Inside the rover's rear box we need a mounting deck for the power electronics, which also keeps the battery from sliding. We build two a year.

Datum is the box's centre, x across. Bosses stand 7 mm above the floor at (±100, ±85), with M4 inserts, and at (±100, ±105), without. Corner posts leave 224 mm of width; the box is 284 mm long inside.

- Battery: 156 × 152 mm (x, y), 4.8 kg, on the floor at (0, 45). A hoop over it takes M4 screws at (±96, 30) and (±96, 60) and may pull with 140 N over bumps.
- Power board: 140 × 96 mm at (22, -82), on 8 mm spacers; six M3 screws, 4 mm inside its long edges, at its corners and middle.
- Charger: 0.4 kg, M4 screws at (-73, -42) and (-73, -122).

Everything must unscrew from above.

The heavy battery already stands on the floor, so the deck only has to fence it in. A window of 157.5 × 153.5 mm leaves 0.75 mm on each side, and 2 mm sheet is enough for the rest. I choose 5052-H32, laser-cut and anodised.

Such thin sheet can't hold a useful thread, and nobody can reach a nut under the deck. So all twelve screws for board, charger and hoop go into self-clinching nuts. Their holes, 4.2 mm for M3 and 5.4 mm for M4, are drilled in a jig to suit the nuts. The nuts stand at most 2 mm below the sheet, within the 7 mm under it.

The outline is 214 × 266 mm, which passes between the corner posts with 5 mm on each side and rests on all eight bosses. Beside the battery, 28 mm wide strips carry the hoop's feet. A second window, 12 mm inside the board's edges, saves 45 g.

The model, in build123d:

```python
"""Battery deck."""

from functools import cache
from build123d import *

Z = Vector(0, 0, 1)
UP = (Align.CENTER, Align.CENTER, Align.MIN)
CLEAR = {3: 3.4, 4: 4.5, 5: 5.5, 6: 6.6, 8: 9, 10: 11, 12: 12.5}  # clearance holes
CLINCH = {3: (4.2, 6.3, 1.5), 4: (5.4, 7.9, 2)}  # self-clinching nuts: hole, body, height
DRIVER_BOARD = (76, 62)
POWER_BOARD = (140, 96)
BOARD_EDGE = 4
BOX_BOLT_X = 100
DECK_SCREW_Y = 85
DECK_W = 214
DECK_L = 266
DECK_T = 2
DECK_LEDGE = 12
COMPUTER, IMU, MODEM, CHARGER = ((0, 35), (150, 110, 45), 164), ((45, -50), (40, 36, 20), 52), ((45, -95), (60, 36, 22), 72), ((-73, -82), (70, 42, 62), 80)
TILT_BOARD_AT = (-48, -70)
POWER_BOARD_AT = (22, -82)
BATTERY = (156, 152, 126)
BATTERY_Y = 45
HOOP_SCREW_X = 96


def facing(point, way, x=None):
    """A place at point whose z axis is way."""
    return Plane(origin=point, z_dir=way, x_dir=x).location


def drill(d, depth, way, *points):
    """Holes in the piece that is being built, from the points along way."""
    with Locations(*[facing(p, way) for p in points]):
        Cylinder(d / 2, depth, align=UP, mode=Mode.SUBTRACT)


def corners(x, y):
    return [(i * x, j * y) for i in (1, -1) for j in (1, -1)]


def board_holes(size, at=(0, 0)):
    """One in each corner; the long board has two more at its middle."""
    x, y = size[0] / 2 - BOARD_EDGE, size[1] / 2 - BOARD_EDGE
    return [(at[0] + u, at[1] + v) for u, v in corners(x, y) + [(0, y), (0, -y)] * (size == POWER_BOARD)]


def unit_place(unit):
    return Pos(unit[0]) * Rot(0, 0, 90 if unit is CHARGER else 0)


def unit_screws(unit):
    return [tuple((unit_place(unit) * Pos(s * unit[2] / 2, 0)).position)[:2] for s in (-1, 1)]


HOOP_SCREWS = [(x, BATTERY_Y + y) for x, y in corners(HOOP_SCREW_X, 15)]
DECK_SCREWS = corners(BOX_BOLT_X, DECK_SCREW_Y)
DECK_NUTS = {"Control": {3: board_holes(DRIVER_BOARD, TILT_BOARD_AT), 4: unit_screws(COMPUTER) + unit_screws(IMU) + unit_screws(MODEM)},
             "Battery": {3: board_holes(POWER_BOARD, POWER_BOARD_AT), 4: unit_screws(CHARGER) + HOOP_SCREWS}}


def deck(nuts, *windows):
    """windows: the middle and the size of what stands there, and by how much the window is larger."""
    with BuildPart() as plate:
        with BuildSketch():
            RectangleRounded(DECK_W, DECK_L, 8)
            for middle, size, more in windows:
                with Locations(middle):
                    RectangleRounded(size[0] + more, size[1] + more, 2, mode=Mode.SUBTRACT)
        extrude(amount=DECK_T)
        drill(CLEAR[4], DECK_T, Z, *DECK_SCREWS)
        for d, points in nuts.items():
            drill(CLINCH[d][0], DECK_T, Z, *points)
    return plate.part


@cache
def make_battery_deck():
    return deck(DECK_NUTS["Battery"], ((0, BATTERY_Y), BATTERY, 1.5), (POWER_BOARD_AT, POWER_BOARD, -2 * DECK_LEDGE))


result = make_battery_deck()
```
